A thumb roller in a petrol lighter turns on an upright axle screw, and this piece anchors the screw's lower end in a ledge 2.5 mm thick with the fuel tank beneath. Measured down from the ledge's top face, the screw's Ø1.95 shank ends in a shoulder at 1.2 mm, followed by 3.2 mm of M1.6 × 0.35 end whose first 0.9 mm is relieved. The thumb's 40 N on the roller puts about 28 N sideways on the shank here when pressed at mid-height, and nearly 40 N at the roller's foot, no petrol may pass, and the roller's Ø4 end face runs on top. There is 13 mm of free depth below the ledge's top, a tall wall stands 4.5 mm from the axis, or 3.5 mm from 10.4 mm up, and 300 are needed yearly.

The ledge is too thin to hold the screw without opening the tank, and a fine tap would have to work beside a tall wall. A separate bush solves both: it is turned and tapped on its own, then silver-soldered in. Nickel silver suits the solder and the petrol.

It is 6.8 mm long and blind. The hole ends 5.7 mm down, which leaves a 1.1 mm floor against the fuel and room below the screw's tip for the tap's lead.

The first 1.2 mm is a Ø2 socket for the shank. It takes the sideways load, so the thin relieved neck below is not bent, and its floor seats the screw's shoulder. Around the socket is a Ø4.4 head, 1.2 mm high, which sets the depth in the ledge and gives the roller a face to run on. Below it Ø3 is enough, with 0.7 mm of wall round the thread.

The part in CadQuery (millimetres):

```python
"""Axle bush."""

import cadquery as cq

AXLE_THREAD = 1.6
TAP_HOLE = 4.5
SOCKET_D, SOCKET_DEPTH = 2, 1.2  # the axle's shank stands in the bush, so that the thumb cannot bend its neck
BUSH_D, BUSH_LENGTH, BUSH_HEAD, BUSH_HEAD_HEIGHT = 3, 6.8, 4.4, 1.2  # tapped blind, then soldered into the ledge

result = (
    cq.Workplane("XY")
    .circle(BUSH_HEAD / 2)
    .extrude(-BUSH_HEAD_HEIGHT)
    .faces(">Z")
    .workplane()
    .circle(BUSH_D / 2)
    .extrude(-BUSH_LENGTH)
    .faces(">Z")
    .workplane()
    .cboreHole(AXLE_THREAD, SOCKET_D, SOCKET_DEPTH, SOCKET_DEPTH + TAP_HOLE)
)
```
